Nine million of these sheets a year make the stator cores of small fan motors, each core 6.3 mm high. The core is glued on a 6.6 mm tube and stands inside a four-pole ring magnet with an 18 mm bore, which turns at 18,000 rpm and sends about 28 µWb through each tooth. Four coils, each of 35 turns of 0.25 mm wire over a 0.6 mm plastic lining, are wound in place through the gaps between the teeth. They form a single circuit, yet the motor must always start in the same direction. The sheets have to stay together as one block before gluing.

The magnet's four poles pass at 300 turns a second, so the flux alternates at 600 Hz. That calls for thin coated electrical steel: M270-35A, 0.35 mm.

A 2.8 mm tooth over 6.3 mm carries 28 µWb at 1.6 T. The ring behind it is 1.4 mm wide, half a tooth, because the flux divides there.

A single circuit has dead points. Each shoe's 8.45 mm arc is therefore shifted sideways by 0.4 mm, and the air gap grows from 0.3 to 0.8 mm along it. The magnet then comes to rest beside the dead point. Slot mouths of 1.3 mm let the wire in.

A progressive die blanks the sheets and locks them in its throat. Four half-sheared pips, 0.8 mm across and 0.2 mm high, each press 0.01 mm tight into the next sheet. They sit behind the teeth, with 0.47 mm of metal left to the bore, more than the sheet's thickness.

Pips on every sheet would also lock each core to the next. On every eighteenth stroke the die therefore pierces four 0.8 mm through holes in place of the pips and pits: they take the pips of the sheet's own core and leave none to grip the next. The program builds this sheet as `last_sheet`; its result is the common one, of which each core has seventeen.

The part in CadQuery (millimetres):

```python
"""Lamination."""

import cadquery as cq

SIDE = 40
POLES = 4
SHEET_T = 0.35
LOCK_D, LOCK_H, LOCK_R, LOCK_GRIP = 0.8, 0.2, 4.2, 0.01  # half-sheared pips, each pressed into the pit of the next sheet
POLE_R, POLE_SHIFT = 8.45, 0.4  # the shifted shoes park the magnet 5 degrees past its dead point, and fit the liners one way up only
STACK_BORE, YOKE_R, SHOE_R, TOOTH_W, MOUTH_W = 6.65, 4.75, 7.6, 2.8, 1.3


def shoes(radius):
    """Four quarters of a circle, each shifted sideways."""
    wedge = cq.Workplane("XY").polyline([(0, 0), (SIDE, -SIDE), (SIDE, SIDE)]).close().extrude(SHEET_T)
    quarter = cq.Workplane("XY").center(0, POLE_SHIFT).circle(radius).extrude(SHEET_T).intersect(wedge)
    body = quarter
    for i in range(1, POLES):
        body = body.union(quarter.rotate((0, 0, 0), (0, 0, 1), i * 360 / POLES))
    return body


def slots(inset=0):
    """The stator's four winding slots and their mouths, inside a lining of that thickness."""
    yoke = cq.Workplane("XY").circle(YOKE_R + inset).extrude(SHEET_T)
    teeth = (
        cq.Workplane("XY")
        .polarArray(SHOE_R, 0, 360, POLES)
        .rect(SHOE_R, TOOTH_W + 2 * inset)
        .extrude(SHEET_T)
    )
    mouths = (
        cq.Workplane("XY")
        .polarArray(SHOE_R, 180 / POLES, 360, POLES)
        .rect(3, MOUTH_W)
        .extrude(SHEET_T)
    )
    return (
        shoes(SHOE_R - inset)
        .cut(yoke)
        .cut(teeth)
        .edges("|Z")
        .filter(lambda e: min(abs(e.Center().x), abs(e.Center().y)) < TOOTH_W)
        .fillet(max(0.3 - inset, 0.1))
        .union(mouths)
    )


bore = cq.Workplane("XY").circle(STACK_BORE / 2).extrude(SHEET_T)
pips = (
    cq.Workplane("XY")
    .polarArray(LOCK_R, 0, 360, POLES)
    .circle((LOCK_D + LOCK_GRIP) / 2)
    .extrude(SHEET_T + LOCK_H)
)
pits = cq.Workplane("XY").polarArray(LOCK_R, 0, 360, POLES).circle(LOCK_D / 2).extrude(LOCK_H)
holes = cq.Workplane("XY").polarArray(LOCK_R, 0, 360, POLES).circle(LOCK_D / 2).extrude(SHEET_T)

blank = shoes(POLE_R).cut(slots()).cut(bore)
sheet = blank.union(pips).cut(pits)
last_sheet = blank.cut(holes)  # every eighteenth: it takes the pips of its own core and has none to grip the next

result = sheet
```
